Each jaw of a slab gripper hangs on one pin. Measure along the pin from the outer face of the first cheek.

The jaw's cheeks are 25 thick, at 0 to 25 and 215 to 240, with 80 bores in line within 0.2. Between them the fixed arm has two greased bronze bushes, 80 bore and 70 long, centred at 66 and 174. A keeper plate 10 thick lies on the face at 240, and its straight edge is 31 from the pin's axis. It must stop the pin from turning in the jaw and from sliding out.

Load is 290 kN across the pin, and the jaw swings 20° each way. Metal dust. 16 a year.

The pin turns with the jaw, so it wears in the bushes. It is 42CrMo4, turned, induction hardened and ground.

Each cheek puts in 145 kN, 53.5 from the nearest bush's centre: 7.8 kNm. On a pin of 80 that is about 155 MPa. The bushes see 290,000 / (2 × 70 × 80) = 26 MPa.

I grind it to 79.75, so it still passes both cheeks when their bores are 0.2 out of line.

A flat-bottomed slot for the keeper starts at 240. It is 10.3 wide, and its floor is 31 from the axis. It lies outside the cheeks, where the pin carries no bending. The pin runs on to 262, leaving 11.7 of full section behind the keeper. Chamfers of 2 help it through four bores.

The part in CadQuery (millimetres):

```python
"""Pivot pin."""

import cadquery as cq

JAW_W = 240
PIVOT_D = 80
PIN_OVER = 22
PIN_PLAY = 0.25
KEEPER = (42, 106, 10)
KEEPER_BITE = 9

KEEPER_SLOT = KEEPER[2] + 0.3
d = PIVOT_D
grip = JAW_W
play = PIN_PLAY

pin = (
    cq.Workplane("XY")
    .circle((d - play) / 2)
    .extrude(grip + PIN_OVER)
    .edges("%CIRCLE")
    .chamfer(2)
)

slot = (
    cq.Workplane("XY", origin=(d / 2 - KEEPER_BITE, 0, grip))
    .box(d / 2 + KEEPER_BITE, d, KEEPER_SLOT, centered=(False, True, False))
)

result = pin.cut(slot)
```
